Three of these cut the grass under a robotic mower, on a disc that turns at 3,500 rpm in either direction. Each swings freely on a 7 mm shoulder, 105 mm from the spindle, between a screw head and the disc's boss, which are 1.8 mm apart. The cut must reach 130 mm from the spindle, and a stone must be able to knock the piece back under the disc. It stays wet for weeks, and owners replace it when it is blunt. With three in each mower, the line needs 90,000 a year.

The reach sets the length: the tip is 25 mm from the pivot. At 1.52 mm thick and 20 mm wide it weighs 7 g and pulls with 0.0069 × 0.113 × 367² = 105 N. That is enough to hold it out in grass, yet it folds back when it hits a stone.

Between head and boss 0.28 mm stays free, and the 7.3 mm hole leaves 0.3 mm on the shoulder, so it keeps swinging with some dirt in the joint. A 10 mm tail leaves 6.3 mm of steel behind the hole, where the pull bears.

Both long edges are ground at 25° to a land of 0.3 mm, so it cuts in either direction. The land is blunter than a knife edge but chips less on grit.

The blank is stamped from strip in 420 stainless, which resists wet grass and can be hardened, here to 48 HRC.

The part in build123d (millimetres):

```python
"""Blade."""

import math
from build123d import *

CUT_R = 130
CORNER = 1
BLADE_T = 1.52
BLADE_WIDE = 20
BLADE_TAIL = 10
BLADE_LAND = 0.3
BLADE_BEVEL = 25
PIVOT_R = 105
SHOULDER = (7, 1.8)


def tan(degrees):
    return math.tan(math.radians(degrees))


BLADE_TIP, BLADE_HOLE = CUT_R - PIVOT_R, SHOULDER[0] + 0.3

bevel = (BLADE_T - BLADE_LAND) / tan(BLADE_BEVEL)
half = BLADE_WIDE / 2
with BuildPart() as blade:
    with BuildSketch():
        with Locations(((BLADE_TIP - BLADE_TAIL) / 2, 0)):
            RectangleRounded(BLADE_TIP + BLADE_TAIL, BLADE_WIDE, CORNER)
        Circle(BLADE_HOLE / 2, mode=Mode.SUBTRACT)
    extrude(amount=BLADE_T)
    with BuildSketch(Plane.YZ):
        Polygon((-half, 0), (half, 0), (half, BLADE_LAND), (half - bevel, BLADE_T), (bevel - half, BLADE_T), (-half, BLADE_LAND), align=None)
    extrude(amount=BLADE_TIP, both=True, mode=Mode.INTERSECT)

result = blade.part
```
